Design the catch for the front of a hatch lid, released by two fingers, that snaps shut when the lid is pressed down.
- Datum: y back and z up from the front axle, mm.
- The lid's underside is at z = 21.6 and its top at 24.6. The catch hangs beneath it on two 3 mm screws at x = ±6, y = 29.
- It must hold under a rim whose edge is at y = 9 and underside at z = 18, without rattling.
- The lid has openings at x = ±32.5, y = 20 for finger grips 7.5 × 6, which may move 2.6 back and 1.7 toward the middle.
- Below, a tilting camera rises to z = 13.9 at y = 9.5.
- Opened at every battery change. Ten a year.

Springs, bolts and knobs are one PETG print. It lies flat and solid, so the leaves bend along their layers.

Two leaves, 2.8 mm thick, run out from a root 9 mm wide. Each is 28 mm long to the middle of its knob. The bolt turns with its leaf and its inner corner lags, so releasing the 1.4 mm bite takes 1.75 mm at the knob's middle. This strains the root by 3 × 2.8 × 1.75 / (2 × 28²) = 0.94 %. At the 2.6 mm stop it is at most 1.4 %, so a hard pull does little harm. With a modulus of 2 GPa each knob needs about 6 N.

The leaves stand 0.4 mm below the lid so that they move freely, and their roots are rounded by 1 mm. Each bolt's top slopes by 10°, to wedge under the rim and take up the play. If it only touched the rim's edge, with its leaf unbent, nothing would press and the lid could rattle, so both slopes stand 0.1 mm higher. The bolt's inner corner, 24 mm from the root, then stays pushed back by 0.1 / tan 10° = 0.6 mm and presses with about 3 N, and 0.8 mm of the bite is left. The bolt's tip then passes 1.4 × tan 10° − 0.1 = 0.15 mm below the rim. So this suits a rim up to 0.1 mm too high or 0.15 mm too low, and a print can miss by more. Over the bite each slope rises only 0.25 mm, little more than one common layer of 0.2 mm, so the bar is printed in 0.1 mm layers and the steps' corners are filed off. Try the first bar in its hull: if the lid rattles, raise the slopes further; if the bolts don't snap under the rim, lower them. Each bolt's sloped nose pushes it back when the lid comes down.

The underside stays at z = 14.6, just above the camera's path.

CAD program (build123d, mm):

```python
"""Latch bar. Two leaves under the lid. Each carries a knob, and a bolt that wedges under the hatch's rim."""

from math import radians, tan
from build123d import *

ADD = Mode.ADD
CUT = Mode.SUBTRACT
M3_HOLE = 3.4
HULL_R = 24
HATCH_X, HATCH_Y, RIM_Z = 42, 9, 18
LID_T = 3
LID_PROUD = 0.6
LID_TOP = HULL_R + LID_PROUD
LID_Z = LID_TOP - LID_T
LID_PAD_X = 10
LID_PAD_Y = 41
KNOB_X, KNOB_Y, KNOB_W, KNOB_L, KNOB_H = 32.5, 20, 7.5, 6, 3.5
LATCH_Y = 10
LATCH_Z = 14.6
LATCH_LEAF = 2.8
LATCH_ROOT = 4.5
LATCH_BITE = 1.4
LATCH_WEDGE = 10
LATCH_PRESS = 0.1  # the bolts' slopes stand so much too high at the rim's edge, which keeps the leaves bent
PLATE_SCREW_X, PLATE_SCREW_Y = 6, 29


def both(size):
    return -size, size


def around(middle, size):
    return middle - size / 2, middle + size / 2


def across(x):
    """A sketch plane whose coordinates are y and z; it extrudes toward +x."""
    return Plane.YZ.offset(x)


def block(xs, ys, zs, mode=ADD):
    with Locations(tuple(sum(span) / 2 for span in (xs, ys, zs))):
        Box(*(abs(b - a) for a, b in (xs, ys, zs)), mode=mode)


tip, rise = HATCH_Y - LATCH_BITE, tan(radians(LATCH_WEDGE))
with BuildPart() as bar:
    with BuildSketch(Plane.XY.offset(LATCH_Z)) as plan:
        with Locations((0, LATCH_Y)):
            Rectangle(2 * KNOB_X, LATCH_LEAF, align=(Align.CENTER, Align.MIN))
            Rectangle(2 * LATCH_ROOT, KNOB_Y - LATCH_Y, align=(Align.CENTER, Align.MIN))
        with Locations((0, KNOB_Y - 2)):
            Rectangle(2 * LID_PAD_X, LID_PAD_Y + 1 - KNOB_Y, align=(Align.CENTER, Align.MIN))
        with Locations(*[(x, LATCH_Y) for x in both(KNOB_X)]):
            Rectangle(KNOB_W, KNOB_Y - LATCH_Y, align=(Align.CENTER, Align.MIN))
        fillet(plan.vertices().group_by(Axis.Y)[1], 1)
        with Locations(*[(x, PLATE_SCREW_Y) for x in both(PLATE_SCREW_X)]):
            Circle(M3_HOLE / 2, mode=CUT)
    extrude(amount=LID_Z - LATCH_Z)
    for s in (1, -1):
        x = s * KNOB_X
        block((s * LATCH_ROOT, s * HATCH_X), (LATCH_Y, KNOB_Y - KNOB_L / 2), (LID_Z - 0.4, LID_Z), CUT)  # the leaf swings clear of the lid
        block(around(x, KNOB_W), around(KNOB_Y, KNOB_L), (LATCH_Z, LID_TOP + KNOB_H))
        with BuildSketch(across(x)):
            Polygon((LATCH_Y, LATCH_Z), (LATCH_Y, RIM_Z + LATCH_PRESS + (LATCH_Y - HATCH_Y) * rise), (tip, RIM_Z + LATCH_PRESS - LATCH_BITE * rise), (tip, RIM_Z - 0.8), align=None)
        extrude(amount=KNOB_W / 2, both=True)
    chamfer(bar.edges().group_by(Axis.Z)[-1], 0.4)

result = bar.part
```
